Screw cap for the filler of a drone's spray tank, opened several times a day with wet gloves.
1. The neck is 18 mm high and 66 mm across, with a right-handed ridge thread: 70 mm over its crests, pitch 4 mm, 1.5 turns, flanks of 15 degrees, starting 4 mm above the foot. Necks vary by 1 per cent in diameter.
2. A 2 mm flat rubber gasket seals on the neck's top and is squeezed to 1.7 mm. It stays in the cap.
3. The cap must stop short of the tank's deck at the neck's foot.
4. A bought two-way valve lets air in as the pump draws and lets pressure out. It snaps into a 3 mm hole in a 2 mm wall, with a 12 mm umbrella underneath.
5. Pesticide, fertiliser and sun.
6. 2,000 a year.

One per cent of 70 mm is 0.35 mm a side, so I give the thread 0.4 mm of play a side. The 2 mm ridges then still overlap by 1.6 mm on a nominal neck.

Polypropylene stands the chemicals, but plain grades turn brittle in the sun and crack, so the cap must be moulded in a UV-stabilised one. The cap is moulded with a plain bore and threaded on the lathe, which saves an unscrewing core at 2,000 a year. The cutter needs somewhere to stop, so a 6 mm relief lies between the thread and the gasket's seat. That leaves 8.7 mm of thread, about two turns, and at least 2 mm of wall outside the relief.

The cap is 19.5 mm high. With the gasket squeezed, its rim stops 3 mm above the deck. Twenty rounded ribs, 79 mm across, give wet gloves a hold.

The top is 2.8 mm thick, dished by 0.8 mm to the 2 mm that the valve needs. Four 1.5 mm holes round the valve's stem let air in under the umbrella.

The model, in CadQuery:

```python
"""Filler cap."""

import math
import cadquery as cq

DRAFT = 1
NECK_D = 70
NECK_H = 18
NECK_PITCH = 4
NECK_RIDGE = 2
NECK_FLANK = 15
NECK_CREST = 1
CAP_R, CAP_H, CAP_WALL, CAP_RIBS, GASKET_T = 37.5, 19.5, 2.8, 20, 2
CAP_PLAY, CAP_GROOVE = 0.4, 1.3  # a side, for necks that mould 1% large or small; the width of the thread's root
CAP_RELIEF = 6  # the caps' threads are cut on the lathe and run out in this groove
tan = lambda degrees: math.tan(math.radians(degrees))


def ridge(foot, crest, width, flank, pitch, z):
    """One turn of right-handed thread about Z. It crosses +X at z; width is that of its crest."""
    low = width / 2 + abs(crest - foot) * tan(flank)
    path = cq.Wire.makeHelix(pitch, pitch, foot)
    return (
        cq.Workplane("XZ")
        .polyline([(foot, -low), (crest, -width / 2), (crest, width / 2), (foot, low)])
        .close()
        .sweep(path, isFrenet=True)
        .translate((0, 0, z))
    )


NECK_THREAD = 4  # where the thread starts, above the neck's foot; the plain end above it pilots the cap
GASKET_SET = 0.85 * GASKET_T  # as a cap squeezes it
CAP_DEPTH, CAP_DISH, CAP_CHAMFER = CAP_H - CAP_WALL, (28, 0.8), 1
CAP_THREAD = CAP_DEPTH - GASKET_T - CAP_RELIEF  # the thread's length from the rim
VENT_HOLE, VENT_RING = 3, 4


def cap_radii(neck):
    """The minor and major radius of the thread for this neck."""
    return neck / 2 - NECK_RIDGE + CAP_PLAY, neck / 2 + CAP_PLAY


def cap_blank(radius, ribs):
    """A solid cap with its grip ribs, standing on its rim."""
    cap = cq.Workplane(obj=cq.Solid.makeCone(radius + CAP_H * tan(DRAFT), radius, CAP_H))
    cap = cap.faces(">Z").edges().fillet(2.5)
    rib = cq.Workplane(obj=cq.Solid.makeCone(2.9, 2.6, CAP_H - 6)).faces(">Z").edges().fillet(2.4)
    grip = (
        cq.Workplane("XY")
        .polarArray(radius - 0.9, 0, 360, ribs)
        .eachpoint(lambda loc: rib.val().moved(loc))
    )
    return cap.union(grip)


minor, major = cap_radii(NECK_D)
lift = (CAP_GROOVE - NECK_CREST) / 2 + CAP_PLAY * tan(NECK_FLANK) - 0.03
first = CAP_DEPTH - GASKET_SET - NECK_H + NECK_THREAD + lift

r, sink = CAP_DISH
dish = cq.Workplane(obj=cq.Solid.makeCone(r + 1.5, r, sink, cq.Vector(0, 0, CAP_H), cq.Vector(0, 0, -1)))

relief = major + 0.1
bore = (
    cq.Workplane("XZ")
    .polyline(
        [
            (0, 0),
            (minor + CAP_CHAMFER, 0),
            (minor, CAP_CHAMFER),
            (minor, CAP_THREAD),
            (relief, CAP_THREAD),
            (relief, CAP_THREAD + CAP_RELIEF),
            (minor, CAP_THREAD + CAP_RELIEF),
            (minor, CAP_DEPTH),
            (0, CAP_DEPTH),
        ]
    )
    .close()
    .revolve(360, (0, 0, 0), (0, 1, 0))
)

# a two-way valve lets air in and pressure out here
vents = (
    cq.Workplane("XY", origin=(0, 0, CAP_DEPTH - 1))
    .circle(VENT_HOLE / 2)
    .extrude(CAP_WALL + 2)
    .polarArray(VENT_RING, 0, 360, 4)
    .circle(0.75)
    .extrude(CAP_WALL + 2)
)

cap = cap_blank(CAP_R, CAP_RIBS).cut(dish).cut(bore).cut(vents)
for k in range(-1, math.ceil(CAP_THREAD / NECK_PITCH)):
    cap = cap.cut(ridge(minor - 0.2, major, CAP_GROOVE, NECK_FLANK, NECK_PITCH, first + k * NECK_PITCH))

result = cap
```
